This panel carries a gomoku board beside a robot arm, indoors. Sizes are in mm from the arm's vertical axis.

- Arm: its Ø196 column, and a box with plugs back to y −250, rise through the panel. A 1.5 thick steel rim is glued round that opening; its inner edge runs x ±113, y −270 to 103, corners R20, and its outer edge x ±153, y −310 to 143.
- Board: 345 square, 1.2 kg, centred at (−536, 19), on 6 mm dowels at (−666, −111) and (−406, 149). They are 12 long and stand 3 proud.
- Stones, Ø27 by 9 high, wait at (−540, 242) and (−498, 242).
- From below, 4 mm wood screws enter by 13 at x −750 and −330, y −320 and 270; 5 mm ones at x ±133, y −250 and 80.

Stay within x −900 to 300 and y −425 to 375. Panels are ordered singly.

Single orders rule out tooling, so the panel is routed from MDF sheet and painted. MDF is flat and takes clean edges without lipping.

It is 18 mm thick. The pilot holes for the wood screws go 14 mm deep from below, which leaves 4 mm under the painted face. They are Ø3 for the 4 mm screws and Ø3.5 for the 5 mm ones.

The outline is 1000 by 690 mm with R30 corners. It leaves about 90 mm beyond the board's far edge. The opening follows the rim's inner edge, 226 by 373 mm, so the steel borders the cut.

The stones sit in nests of Ø27.4, 5 mm deep: 0.2 mm of play all round fixes where the arm finds them, and 4 mm of stone stands out. The dowel holes are Ø6.1 and 9 mm deep, so the dowels are glued in with 3 mm showing.

CAD program (OpenSCAD, mm):

```openscad
// Table top.

$fn = 96;
eps = 0.01;

TABLE = [-800, 200, -370, 320, 30];  // the panel's outline: x0, x1, y0, y1, corner radius
TABLE_THICKNESS = 18;
RECESS = [-113, 113, -270, 103, 20];
POSTS = [for (x = [-133, 133], y = [-250, 80]) [x, y]];
FEET = [for (x = [-750, -330], y = [-320, 270]) [x, y]];
BOARD_AT = [-536, 19];
BOARD_DOWELS = [[-130, -130], [130, 130]];
BOARD_DOWEL_HOLE = 6.1;
BOARD_DOWEL_DEPTH = 9;
STONE = 27;
FEED_NESTS = [[-540, 242], [-498, 242]];  // where the stones wait
NEST = STONE + 0.4;
NEST_DEPTH = 5;
SCREW_DEPTH = 14;

module oblong(x0, x1, y0, y1, radius) {
    translate([x0 + radius, y0 + radius])
        offset(r = radius)
            square([x1 - x0 - 2 * radius, y1 - y0 - 2 * radius]);
}

// Blind holes down from the top face
module top_holes(spots, diameter, depth) {
    for (p = spots)
        translate([p[0], p[1], TABLE_THICKNESS - depth])
            cylinder(d = diameter, h = depth + eps);
}

// Blind holes up from the underside
module bottom_holes(spots, diameter, depth) {
    for (p = spots)
        translate([p[0], p[1], -eps])
            cylinder(d = diameter, h = depth + eps);
}

module table() {
    difference() {
        linear_extrude(TABLE_THICKNESS)
            difference() {
                oblong(TABLE[0], TABLE[1], TABLE[2], TABLE[3], TABLE[4]);
                oblong(RECESS[0], RECESS[1], RECESS[2], RECESS[3], RECESS[4]);
            }
        top_holes(FEED_NESTS, NEST, NEST_DEPTH);
        translate(BOARD_AT)
            top_holes(BOARD_DOWELS, BOARD_DOWEL_HOLE, BOARD_DOWEL_DEPTH);
        bottom_holes(FEET, 3, SCREW_DEPTH);
        bottom_holes(POSTS, 3.5, SCREW_DEPTH);
    }
}

table();
```
